This is the core of a driven robot wheel. A polyurethane tyre, 74 mm across and 21 mm wide, is moulded onto it and must not creep round or peel off sideways.

Datum: the face of a 16 mm spacer ring on the axle, against which the hub is clamped; z outward.
- The axle is 11.98 mm in diameter and ends at z = 21, with an M4 thread in its end.
- A 4 mm cross pin, 24 mm long, passes through the axle at z = 2.5 and drives the hub.
- The tyre lies from z = 5 to 26. The body's side is at z = 28, and nothing may stand out past it, the screw included.
- Loads: up to 90 N on the tyre, 2.5 N m peak torque both ways.
- The wheel must come off from outside with one screw.

Dusty indoor floor. 4,000 a year.

I turn it from 6061-T6 bar: back and bore in one chucking, then the outer face. The 12 mm bore is 22 mm deep, 1 mm more than the axle reaches, so the M4 screw pulls the hub against the spacer and does not bottom on the axle. The screw's head sinks into the 5 mm web left at the face.

A 26 mm boss at the back has a slot 4.05 mm wide and 4.8 mm deep that drops over the cross pin. Torque goes through the pin, and the screw only holds the wheel on.

The rim is 65 mm across, which leaves 4.5 mm of tread. It steps down to 52 mm on both sides, so the tyre wraps round its edges and cannot peel off. Twelve 3 mm holes through the rim on a 58 mm circle fill with polyurethane. At 2.5 N m these pegs share 86 N. Each joins the tyre at both ends, so 170 mm2 take it in shear, at about 0.5 MPa.

The part in FreeCAD (millimetres):

```python
"""Wheel hub."""

import math
import FreeCAD as App
import Part
from FreeCAD import Vector

WHEEL_W = 22
HUB_FACE_D = 52
HUB_CORE_D, TYRE_SIDE, HUB_BOSS_D, HUB_BOSS_L, HUB_BORE_L = 65, 4, 26, 5, 22
TYRE_KEYS, TYRE_KEY_D, TYRE_KEY_PCD = 12, 3, 58  # the tyre is moulded through holes in the hub's rim
SHAFT_D = 12
DOWEL_D = 4
HUB_SLOT = (DOWEL_D + 0.05, HUB_BOSS_L - 0.2)
CLEAR = {3: 3.4, 4: 4.5, 5: 5.5}


def polar(radius, angle):
    return radius * math.cos(math.radians(angle)), radius * math.sin(math.radians(angle))


TYRE_KEY_HOLES = [polar(TYRE_KEY_PCD / 2, 360 * k / TYRE_KEYS) for k in range(TYRE_KEYS)]


def turned(profile):
    """A solid of revolution about Z from (diameter, z) corners."""
    points = [Vector(d / 2, 0, z) for d, z in profile]
    wire = Part.makePolygon(points + [points[0]])
    return Part.Face(wire).revolve(Vector(0, 0, 0), Vector(0, 0, 1), 360)


def countersunk_hole(size, top, bottom):
    """Clearance and seat for an ISO 10642 screw."""
    head = 2.24 * size
    return turned([(0, top), (head, top), (CLEAR[size], top - (head - CLEAR[size]) / 2), (CLEAR[size], bottom), (0, bottom)])


def hub_rim():
    """The hub's outside from its back to its face, as (diameter, z)."""
    back, face = HUB_BOSS_L, HUB_BOSS_L + WHEEL_W
    return [(HUB_FACE_D, back), (HUB_FACE_D, back + TYRE_SIDE), (HUB_CORE_D - 3, back + TYRE_SIDE), (HUB_CORE_D, back + TYRE_SIDE + 1.5),
            (HUB_CORE_D, face - TYRE_SIDE - 2.5), (HUB_CORE_D - 3, face - TYRE_SIDE - 1), (HUB_FACE_D, face - TYRE_SIDE - 1),
            (HUB_FACE_D, face - 1), (HUB_FACE_D - 2, face)]


def tyre_keys():
    """Through the hub's rim"""
    return [Part.makeCylinder(TYRE_KEY_D / 2, WHEEL_W, Vector(x, y, HUB_BOSS_L)) for x, y in TYRE_KEY_HOLES]


face = HUB_BOSS_L + WHEEL_W
part = turned([(SHAFT_D + 1, 0), (HUB_BOSS_D - 1, 0), (HUB_BOSS_D, 0.5), (HUB_BOSS_D, HUB_BOSS_L), *hub_rim(),
               (0, face), (0, HUB_BORE_L), (SHAFT_D, HUB_BORE_L), (SHAFT_D, 0.5)])
part = part.cut(countersunk_hole(4, face, HUB_BORE_L))
for key in tyre_keys():
    part = part.cut(key)

# slot for the drive pin
slot_l = HUB_BOSS_D + 2
slot_w, slot_h = HUB_SLOT
part = part.cut(Part.makeBox(slot_l, slot_w, slot_h, Vector(-slot_l / 2, -slot_w / 2, 0)))

result = part.removeSplitter()
Part.show(result)
```
